Each grill cart has two of these corner legs, at diagonally opposite corners, so 40,000 are needed a year. From the leg's axis and lower end, x points to the cart's middle across its width and y along its depth. Neighbours lie against faces 20 mm from the axis and are held by M5 screws driven from their side. The cupboard floor is at +x, heights 28 and 54 mm; panels at +x, 10 mm toward +y, heights 533 and 553 mm; a drawer rail on the same line at 648 mm. The side panel is at +y, 138 and 598 mm; the firebox wall at −x, 643 and 666 mm. The firebox also rests on top, at 680 mm. A castor with an M10 stem stands below. The leg carries up to 400 N, outdoors, with its upper end near a charcoal fire.

Neighbours on three sides and a castor below suit a square tube: every side is a flat mounting face, and the open lower end takes a push-in M10 socket. I choose 40 × 40 × 1.2 mm mild steel tube, sawn to 680 mm and drilled.

The load hardly matters to the wall. Some 170 mm² remains at the weakest level, so 400 N gives about 2 MPa. The fastening matters more, since 1.2 mm is too thin to tap and a nut inside can't be reached. Nine 7 mm holes therefore take M5 rivet nuts, each through one wall only, so the opposite face stays whole.

Heat-resistant paint covers the tube, as the top stands beside the firebox. The hole pattern is handed, but turning the leg half round suits it to the opposite corner.

The model, in CadQuery:

```python
"""Left leg."""

import cadquery as cq

NUT_HOLE = 7
CASTOR_H = 68
INSERT_LIP = 4
HALF_D = 260
FOOT = CASTOR_H + INSERT_LIP
LEG_TOP = 752
LEG, LEG_WALL = 40, 1.2
LEG_Y = HALF_D - LEG / 2
BASE_SCREWS, BRACE_SCREWS, SIDE_SCREWS, BOX_SCREWS, RAIL_SCREW = (100, 126), (605, 625), (210, 670), (715, 738), 720
INNER_SCREW_Y = 230


def holes(plane, origin, points, d, reach):
    return cq.Workplane(plane, origin=origin).pushPoints(points).circle(d / 2).extrude(reach)


def tube(size, radius):
    return cq.Workplane("XY").rect(size, size).extrude(LEG_TOP - FOOT).edges("|Z").fillet(radius)


half = LEG / 2
reach = 2 * LEG_WALL

inner_points = ([(0, z - FOOT) for z in BASE_SCREWS]
                + [(LEG_Y - INNER_SCREW_Y, z - FOOT) for z in (*BRACE_SCREWS, RAIL_SCREW)])
side_points = [(0, z - FOOT) for z in SIDE_SCREWS]
box_points = [(0, z - FOOT) for z in BOX_SCREWS]

leg = (
    tube(LEG, 2 * LEG_WALL)
    .cut(tube(LEG - 2 * LEG_WALL, LEG_WALL))
    .cut(holes("YZ", (half, 0, 0), inner_points, NUT_HOLE, -reach))
    .cut(holes("XZ", (0, half, 0), side_points, NUT_HOLE, reach))
    .cut(holes("YZ", (-half, 0, 0), box_points, NUT_HOLE, reach))
)

result = leg
```
